- Keeps a backup battery down on a plastic cover inside a window robot, also when the boxed robot is dropped.
- Datum: the cover's top face, midway between two screw posts that stand 72 mm apart, for 2.9 mm tapping screws with 5.5 mm heads.
- Battery: 82 g, 56 mm wide between the posts and 15 mm thick; its underside is 1 mm above the face. Fences stop it in the other direction.
- Load: 40 N away from the cover, which is 50 g on the battery.
- A circuit board hangs 19.4 mm above the face.
- 50,000 a year.

The battery needs holding in one direction and a little guidance sideways. A hat-shaped strip does both and takes little height: 0.76 mm galvanised steel, 10 mm wide, pierced, formed and sheared from strip.

Inside it is 57 mm wide, half a millimetre more than the battery on each side, and 16 mm high, so it lies on the battery's top when the feet are screwed down. Its own top is at 16.8 mm, clear of the board.

In a drop each leg pulls with 20 N, about 4.4 mm from the edge of the screw's head. That gives 88 N mm on a section of 0.96 mm³, or 92 MPa, which mild sheet bears without setting. The bends have an inner radius of 1 mm, and the feet have 3.2 mm holes.

The part in build123d (millimetres):

```python
"""Battery strap."""

import math
from build123d import *

WALL = 2
DRAFT = 0.7
CLEAR_D = 3.2
DUCT_TOP_Z = 41
GASKET_GAP = 1
LID_Z = DUCT_TOP_Z + GASKET_GAP
LID_TOP_Z = LID_Z + WALL
PACK_L = 56
PACK_T = 15
PACK_Z = LID_TOP_Z + GASKET_GAP
STRAP_X = 36
STRAP_W = 10
STRAP_T = 0.76
STRAP_R = 1
LOW = (Align.CENTER, Align.CENTER, Align.MIN)
CUT = Mode.SUBTRACT


def lean(height, angle=DRAFT):
    return abs(height) * math.tan(math.radians(angle))


def section(points, plane=Plane.XZ):
    """A closed outline; a third number rounds that corner."""
    with BuildSketch(plane) as sketch:
        Polygon(*[p[:2] for p in points], align=None)
        for p in points:
            if len(p) > 2:
                fillet(sketch.vertices().sort_by_distance((*p[:2], 0))[0], p[2])
    return sketch.sketch


def boss(spots, d, root, tip, draft=DRAFT, mode=Mode.ADD):
    """Round bosses or cored holes, d across at the tip and wider at the root."""
    ends = sorted([(tip, d / 2), (root, d / 2 + math.copysign(lean(tip - root, draft), draft))])
    with Locations(*[(x, y, ends[0][0]) for x, y in spots]):
        if draft:
            Cone(ends[0][1], ends[1][1], abs(tip - root), align=LOW, mode=mode)
        else:
            Cylinder(d / 2, abs(tip - root), align=LOW, mode=mode)


STRAP_H, STRAP_INSIDE, STRAP_END = PACK_Z + PACK_T - LID_TOP_Z, PACK_L / 2 + 0.5, STRAP_X + 4.5

t, r, x = STRAP_T, STRAP_R, STRAP_INSIDE
under = [(STRAP_END, 0), (x, 0, r + t), (x, STRAP_H, r)]
over = [(x + t, STRAP_H + t, r + t), (x + t, t, r), (STRAP_END, t)]
left = lambda points: [(-p[0], *p[1:]) for p in points[::-1]]
with BuildPart() as strap:
    extrude(section(under + left(under) + left(over) + over), amount=STRAP_W / 2, both=True)
    boss([(STRAP_X, 0), (-STRAP_X, 0)], CLEAR_D, 0, t, draft=0, mode=CUT)

result = strap.part
```
